Behind a toy quadcopter's tilting camera sits a cover that closes the head and completes its pivots. Everything is measured from the pivot axis. The front half ends in the plane of that axis, 22.8 mm wide and 12.6 mm high. It carries the other half of two 3.6 mm pivots that reach 13.7 mm from the middle, screw bosses at 7.2 mm either side, and corner tips that enter this part by 1 mm, out to 10.2 mm sideways and 5.05 mm up and down. The fixed wall behind ends level with the axis, so the cable passes over it. It is 6.6 mm from the axis, but steps forward to 6.3 mm from 1.6 mm below the axis downward; the head turns 90° in front of it. A flat cable under 7 mm wide leaves rearward, 1.2 mm above the axis. Screws are 1.4 x 4 mm with 2.7 mm heads. Yearly need: 200,000, matched in colour and finish to the black front.

The head turns in front of a fixed wall, so the back is half a cylinder about the pivot axis. With a radius of 6.3 mm it clears the wall by 0.3 mm and the step's edge by 0.2 mm at every angle, and matches the front half's height at the joint.

ABS with a 1.1 mm wall matches the front, and the mould parts in the plane of the axis, where the half pivots draw freely. The inside is left hollow for the camera's cable. The front's corner tips slide just inside the curved wall and line the halves up.

Two wells sink the screw heads into the cylinder, so nothing sweeps past the wall but the smooth skin. Each head bears on a 1.2 mm web, which leaves 2.8 mm of a 4 mm screw for the front's boss. A slot 7 x 1.1 mm lets the cable out between the wells.

The model, in CadQuery:

```python
"""Camera back. The origin is the middle of the pivot axis: x runs along the axis, z is the way the camera looks, and y is up when it looks level."""

import math
import cadquery as cq

WALL = 1.2  # the web under each screw head
THIN = 1.1  # this part's wall
DRAFT, RIB_DRAFT = 1.0, 0.6
SMALL_CLEAR = 1.6
SMALL_WELL_D = 5
SMALL_WELL_BORE = 2.9
HEAD_W = 22.8
HEAD_R = 6.3
PIVOT_D = 3.6
PIVOT_END = 13.7
HEAD_SCREW_X = 7.2
RIBBON_Y = 1.2


def slope(degrees):
    return math.tan(math.radians(degrees))


def screw_well(x, y, low, top, bore, hole):
    """A counterbore from below and the screw's hole through the web above it."""
    return (
        cq.Workplane("XZ", origin=(x, y, 0))
        .polyline([
            (0, low - 1),
            (bore / 2 + (top - low) * slope(RIB_DRAFT), low - 1),
            (bore / 2, top - WALL),
            (hole / 2, top - WALL),
            (hole / 2, top + 0.5),
            (0, top + 0.5),
        ])
        .close()
        .revolve(360, (0, 0), (0, 1))
    )


def half_pivots():
    r = PIVOT_D / 2
    return (
        cq.Workplane("YZ")
        .moveTo(-r, 0)
        .threePointArc((0, -r), (r, 0))
        .close()
        .extrude(PIVOT_END, both=True)
    )


def barrel(wall):
    r, half = HEAD_R - wall, HEAD_W / 2 - wall
    low = half - 9 * slope(DRAFT)
    drafted = (
        cq.Workplane("XZ")
        .polyline([(-half, 0), (half, 0), (low, -9), (-low, -9)])
        .close()
        .extrude(9, both=True)
    )
    return cq.Workplane("YZ").circle(r).extrude(half + 1, both=True).intersect(drafted)


def ribbon_slot():
    return cq.Workplane("XY").box(7, 1.1, 5).translate((0, RIBBON_Y, -5.5))


def make_camera_back():
    posts = (
        cq.Workplane("XY", origin=(0, 0, -HEAD_R))
        .pushPoints([(-HEAD_SCREW_X, 0), (HEAD_SCREW_X, 0)])
        .circle((SMALL_WELL_D + 0.1) / 2)
        .extrude(HEAD_R, taper=RIB_DRAFT)
        .intersect(barrel(THIN / 2))
    )
    well = screw_well(HEAD_SCREW_X, 0, -HEAD_R, 0, SMALL_WELL_BORE, SMALL_CLEAR)
    return (
        barrel(0)
        .union(half_pivots())
        .cut(barrel(THIN))
        .cut(ribbon_slot())
        .union(posts)
        .cut(well)
        .cut(well.mirror("YZ"))
    )


result = make_camera_back()
```
